Under a toy bicycle that walks on two wheeled cranks, something must carry the front and slide along the floor for the part of each turn when both cranks are up. Taking the pedal axis as datum, two blocks on either side of an 18.8 mm wide gearbox offer flat undersides 11.25 mm below it, flush with the gearbox's own, from 9 to 24 mm back and from 9.4 to 15.4 mm off the middle, each with a hole for a 2 mm screw 16.5 mm back and 12.5 mm off the middle. The 29 mm rear wheels turn 61.5 mm behind the datum and 7 mm below it, the toy weighs 1 N and its cranks turn 94 times a minute, and all else, screw heads included, must keep 3 mm off the floor; 50,000 a year.

The piece has to span both blocks anyway, so it ties them together as well: a 2 mm plate, 30.8 mm wide, with one screw into each block. A narrower tongue runs forward under the gearbox.

Two runners, 1.5 mm thick at the root, do the sliding. They reach 18.25 mm below the pedal axis. The bicycle then tips slightly nose-down, and the screw heads, 14.9 mm down, stay 3.8 mm off the floor.

The runners' front edges slope up toward the nose and their lower corners are rounded, so they ride over a tile joint instead of catching. Standing 8.4 mm off the middle on each side, they keep the front level.

At 1 N, ABS is strong enough. The runners lie in the mould's core and draw out straight with their draft.

CAD program (CadQuery, mm):

```python
"""Skid. Ties the two blocks under the gearbox, and slides on the floor while both cranks are up.

Its top lies on z = 0, 11.25 mm below the pedal axis; x runs from that axis toward the rear.
"""

import cadquery as cq

HOLE = 2.2  # clears a 2 mm screw
DRAFT = 1
WALL = 1.5
BOX_W = 22.5
BOX_T = 18.8
BLOCK_X = (-24, -9)
BLOCK_T = 6
BLOCK_PILOT_Z = 3.1
BLOCK_PILOTS = (-11.5, -16.5, -21.5)
BLOCK_Y = BOX_T / 2 + BLOCK_PILOT_Z
SKID_T, SKID_NOSE, SKID_DROP = 2, -6, 6  # plate's thickness, tongue's front end, and 1 mm less than the runners reach below the blocks


def slab(x, y, depth, corner=0):
    """A drafted block over the spans x and y at z = 0, narrowing downward."""
    outline = cq.Sketch().rect(x[1] - x[0], y[1] - y[0])
    if corner:
        outline = outline.vertices().fillet(corner).reset()
    return (
        cq.Workplane("XY", origin=(sum(x) / 2, sum(y) / 2, 0))
        .placeSketch(outline)
        .extrude(-depth, taper=DRAFT)
    )


def span(size, middle=0):
    return middle - size / 2, middle + size / 2


skid = slab((-BLOCK_X[1], -BLOCK_X[0]), span(BOX_T + 2 * BLOCK_T), SKID_T, 1)
skid = skid.union(slab((SKID_NOSE, -BLOCK_X[1] + 1), span(BOX_T), SKID_T, 1))

for side in (-1, 1):
    runner = (
        cq.Workplane("XZ")
        .polyline([
            (SKID_NOSE + 0.5, -1),
            (SKID_NOSE + 0.6, -SKID_T - 0.3),
            (-BLOCK_X[1], -SKID_DROP - 1),
            (-BLOCK_X[0] - 1, -SKID_DROP - 1),
            (-BLOCK_X[0] - 0.5, -1),
        ])
        .close()
        .extrude(BOX_T, both=True)
        .edges("|Y")
        .edges("<Z")
        .fillet(2)
        .intersect(slab((-BOX_W, 2 * BOX_W), span(WALL, side * (BOX_T / 2 - 1)), SKID_DROP + 2))
    )
    skid = skid.union(runner)

holes = (
    cq.Workplane("XY")
    .pushPoints([(-BLOCK_PILOTS[1], side * BLOCK_Y) for side in (-1, 1)])
    .circle(HOLE / 2)
    .extrude(-SKID_T)
)

result = skid.cut(holes)
```
